- Outer layer of a vest's hip belt, right side. It holds a plastic rail on which a strut stands, and joins two lengths of webbing.
- Datum: the spine for distances round the belt, the belt's lowest point for heights.
- The rail's flange is sewn on from 141 to 232 mm, heights 16 to 88.
- Rear and front webbing, each 50 mm wide at heights 45 to 95, butt at 191 mm beneath this layer. Each needs a 90 mm lap for its stitching.
- A cross seam lies 129 mm from the spine; its thread must not stand proud where it would chafe.
- Between 190 and 254 mm a housing sweeps over the belt in a stoop, so keep to the webbing's upper edge.
- Load: 35 N downward through the rail. Sweat, abrasion, washing.
- Quantity: 2,000 a year.

The rail's load has to reach both webbings through stitches, so this is a strong layer rather than a soft one: coated cloth, 1.5 mm thick. A laser cuts the outline. The seam's groove, 1.5 mm wide and 0.3 deep, is pressed in. The thread then lies in the groove, not on top of the cloth.

The panel runs from about 100 to 282 mm. That is 90 mm of lap on each side of the webbing's butt. Its height follows the rail: it reaches lowest, to about 4 mm, near the rear of the flange, and stays at 94 to 95 mm along the top where the housing passes. The groove stops 3 mm short of both edges, so the cut edge isn't weakened.

CAD program (CadQuery, mm):

```python
"""Hip panel right. x = 0 is its rear end, 99.5 mm round the belt from the spine. There x points along the belt, away from the spine, and z away from the wearer; y is the height above the belt's lowest point."""

from math import cos, degrees, radians, sin
import cadquery as cq

WEBBING_T = 1.5
BELT_REAR, BELT_R = 60, 120
BELT_SIDE = 35
PANEL_START, PANEL_SEAM = 19, 33  # degrees round the rear corner
PANEL_ROWS = [(95, 38, 98), (112, 27, 100), (131, 14, 102), (158, 4, 103), (190, 8, 95), (220, 13, 94), (254, 19, 95), (290, 26, 104)]
MARK_W, MARK_DEPTH = 1.5, 0.3  # of the seam's groove

PANEL_R = BELT_R - WEBBING_T / 2
BEND_ANGLE = 90 - PANEL_START
BEND_LENGTH = PANEL_R * radians(BEND_ANGLE)


def between(rows, at, column):
    """A column of rows, read off at a value of their first column."""
    a, b = next(((a, b) for a, b in zip(rows, rows[1:]) if at <= b[0]), rows[-2:])
    return a[column] + (b[column] - a[column]) * (at - a[0]) / (b[0] - a[0])


def along(s):
    """The place at distance s on the middle of the panel's bend."""
    turn = s / PANEL_R
    return cq.Location((PANEL_R * sin(turn), 0, PANEL_R * (cos(turn) - 1)), (0, 1, 0), degrees(turn))


def pad_blank(rows, start):
    """The flat shape of a pad whose two edges flow through rows (distance, one edge, other edge)."""
    one, other = (cq.Edge.makeSpline([cq.Vector(row[0] - start, row[k], 0) for row in rows]) for k in (1, 2))
    far = cq.Edge.makeLine(one.endPoint(), other.endPoint())
    near = cq.Edge.makeLine(other.startPoint(), one.startPoint())
    return cq.Face.makeFromWires(cq.Wire.assembleEdges([one, far, other, near]))


blank = pad_blank(PANEL_ROWS, BELT_REAR + PANEL_R * radians(PANEL_START))
size = blank.BoundingBox()

# the bend round the rear corner, trimmed to the blank's two edges
low, high = size.ymin - 2, size.ymax + 2
bend = (
    cq.Workplane("YZ")
    .center((low + high) / 2, 0)
    .rect(high - low, WEBBING_T)
    .revolve(BEND_ANGLE, (0, -PANEL_R), (1, -PANEL_R))
)
spots = [BEND_LENGTH * k / 16 for k in range(17)]
spans = [
    blank.intersect(cq.Edge.makeLine(cq.Vector(x, -300, 0), cq.Vector(x, 300, 0))).BoundingBox()
    for x in spots
]
edges = [[span.ymin for span in spans], [span.ymax for span in spans]]
for edge, outward in zip(edges, (-300, 300)):
    rails = [
        cq.Edge.makeSpline([cq.Vector(*(along(x) * cq.Location((0, y, z))).toTuple()[0]) for x, y in zip(spots, edge)])
        for z in (-WEBBING_T, WEBBING_T)
    ]
    waste = cq.Solid.extrudeLinear(cq.Face.makeRuledSurface(*rails), cq.Vector(0, outward, 0))
    bend = bend.cut(cq.Workplane(obj=waste))

# the straight length at the wearer's side
stretch = cq.Workplane(obj=cq.Solid.extrudeLinear(blank, cq.Vector(0, 0, WEBBING_T))).intersect(
    cq.Workplane("XY").box(BELT_SIDE, 600, 10, centered=(False, True, True)).translate((BEND_LENGTH, 0, 0))
)
side = stretch.val().moved(along(BEND_LENGTH) * cq.Location((-BEND_LENGTH, 0, -WEBBING_T / 2)))

# the seam's groove
span = [between(PANEL_ROWS, BELT_REAR + PANEL_R * radians(PANEL_SEAM), column) + margin for column, margin in ((1, 3), (2, -3))]
seam = along(PANEL_R * radians(PANEL_SEAM - PANEL_START)) * cq.Location((0, sum(span) / 2, WEBBING_T / 2))
groove = cq.Workplane(cq.Plane(seam)).box(MARK_W, span[1] - span[0], 2 * MARK_DEPTH)

result = bend.union(cq.Workplane(obj=side)).cut(groove)
```
